Background: a closed cable chain, 50 mm across, feeds a carriage that runs along a rail. Its lower run needs something to lie in, so that it can't wander sideways into the walkway.

Requirements, measured along the rail from the front of the chain's fixed flange:
- The lower run lies straight up to 1847 mm at the end of travel. A round 58 mm cuff covers the chain's first 23 mm.
- Steel feet carry the part. They have pairs of M6 threads, 36 mm apart across the chain, at 23, 893, 963, 1833 and 1903 mm.
- The chain's axis is 33 mm above the feet, midway between the threads.
- The fixed flange is in the way up to 0 mm, and its screws' heads up to 5 mm.
- Filled, the chain weighs up to 5 kg a metre.
- Oil mist and broken glass fall on it.
- 40 a year.

A long, lightly loaded guide is a job for folded sheet. I laser cut 2 mm galvanised steel and fold up both sides, with no coating to follow.

The channel is 70 mm wide outside and 66 inside, which leaves 8 mm either side of the chain and 4 beside the cuff. The walls are 50 mm high, well above the chain's axis, so it can't climb out. The tray runs from 8 to 1968 mm and so holds the whole straight run.

The chain's underside is 6 mm above the floor. An M6 button head with a 1 mm washer takes 4.3 mm of that, so the screws can sit under the chain in ten plain 6.6 mm holes. The first pair lies half under the cuff, which is only 2 mm above the floor at its middle. But the cuff is round, and over the heads, 18 mm to each side, it is 4.9 mm up or more.

The walls also make it stiff. Over the 870 mm between feet, 5 kg a metre bends it by about 0.02 mm.

CAD program (build123d, mm):

```python
"""Chain tray. It runs along y and stands on z = 0, with the chain's axis over x = 0. The front of the fixed flange is at y = 2142."""

import math
from typing import NamedTuple
from build123d import *

PITCH = {3: 0.5, 4: 0.7, 5: 0.8, 6: 1, 8: 1.25, 10: 1.5}
CLEAR = {3: 3.4, 4: 4.5, 5: 5.5, 6: 6.6, 8: 9, 10: 11}
LEAD_IN = 0.5


def both(size):
    return (-size, size)


def revolved(points):
    """The solid that the half section (radius, z) makes about z."""
    return Solid.revolve(Face(Wire.make_polygon([(r, 0, z) for r, z in points])), 360, Axis.Z)


def hole_tool(h):
    r, floor = h.d / 2, -h.depth - 0.5 * h.through
    top = [(0, 0.5), (r, 0.5)]
    if h.head:
        top = [(0, 0.5), (h.head[0] / 2, 0.5), (h.head[0] / 2, -h.head[1]), (r, -h.head[1])]
    if h.kind == "seat":
        top = [(0, 0.5), (r + LEAD_IN, 0.5), (r + LEAD_IN, 0), (r, -LEAD_IN)]
    if h.kind == "tap" and not h.through:  # the tap drill goes three pitches deeper
        p = h.pitch or PITCH[h.d]
        return revolved([*top, (r, floor), (r - p / 2, floor), (r - p / 2, floor - 3 * p), (0, floor - 3 * p)])
    return revolved([*top, (r, floor), (0, floor)])


def cut(table):
    for h in table.values():
        tool = hole_tool(h)
        add([at * tool for at in h.spots], mode=Mode.SUBTRACT)


class Flange(NamedTuple):
    """It stands on the edge from start to end, to the left of it. Its face is drawn along the edge and outward from the bend."""
    start: tuple
    end: tuple
    angle: float
    face: Face


class Sheet(NamedTuple):
    """A laser-cut piece: its flat face on z = 0, the flanges that fold up from it, and the holes that are drilled afterwards."""
    t: float
    face: Face
    flanges: tuple = ()
    r: float = 0
    holes: dict = {}


def flat(outline, *openings):
    """A face less its openings: faces, or round holes (x, y, d)."""
    with BuildSketch() as sketch:
        add(outline)
        for o in openings:
            if isinstance(o, tuple):
                with Locations(o[:2]):
                    Circle(o[2] / 2, mode=Mode.SUBTRACT)
            else:
                add(o, mode=Mode.SUBTRACT)
    return sketch.sketch.face()


def outline(*points, r=0):
    with BuildSketch() as sketch:
        Polygon(*points, align=None)
        if r:
            fillet(sketch.vertices(), r)
    face = sketch.sketch.face()
    return face if face.normal_at().Z > 0 else -face


def panel(xs, ys):
    return outline((xs[0], ys[0]), (xs[1], ys[0]), (xs[1], ys[1]), (xs[0], ys[1]))


def edge_frame(f):
    return Plane((*f.start, 0), x_dir=(f.end[0] - f.start[0], f.end[1] - f.start[1], 0), z_dir=(0, 0, 1)).location


def flange_frame(sheet, f):
    centre = sheet.t + sheet.r
    return edge_frame(f) * Pos(0, 0, centre) * Rot(f.angle, 0, 0) * Pos(0, 0, -centre)


BEAM_L = 2280
BEAM_START = -350
BEAM_YS = [BEAM_START + BEAM_L * (k + 0.5) for k in range(2)]
BRACKET_YS = (-940, 0, 940)
BRACKET_ROWS = both(35)
BRACKET_ROW_YS = [y + row for y in BRACKET_YS for row in BRACKET_ROWS]
TRAY_T = 2
TRAY_HALF = 35
TRAY_H = 50
TRAY_Y = (2150, 4110)
TRAY_SCREWS = both(18)
TRAY_SCREW_YS = [BEAM_YS[1] + y for y in BRACKET_ROW_YS[1:]]


def chain_tray():
    half, (near, far) = TRAY_HALF - 2 * TRAY_T, TRAY_Y
    floor, wall = flat(panel(both(half), TRAY_Y), *[(x, y, CLEAR[6]) for x in TRAY_SCREWS for y in TRAY_SCREW_YS]), panel((0, far - near), (0, TRAY_H - 2 * TRAY_T))
    return Sheet(TRAY_T, floor, (Flange((half, far), (half, near), 90, wall), Flange((-half, near), (-half, far), 90, wall)), TRAY_T)


sheet = chain_tray()

with BuildPart() as part:
    extrude(sheet.face, sheet.t, dir=(0, 0, 1))
    for f in sheet.flanges:
        cross_section = Plane.XZ * panel((0, math.dist(f.start, f.end)), (0, sheet.t))
        add(edge_frame(f) * Solid.revolve(cross_section, f.angle, Axis((0, 0, sheet.t + sheet.r), (1, 0, 0))))
        add(flange_frame(sheet, f) * Solid.extrude(f.face, (0, 0, sheet.t)))
    cut(sheet.holes)

result = part.part
```
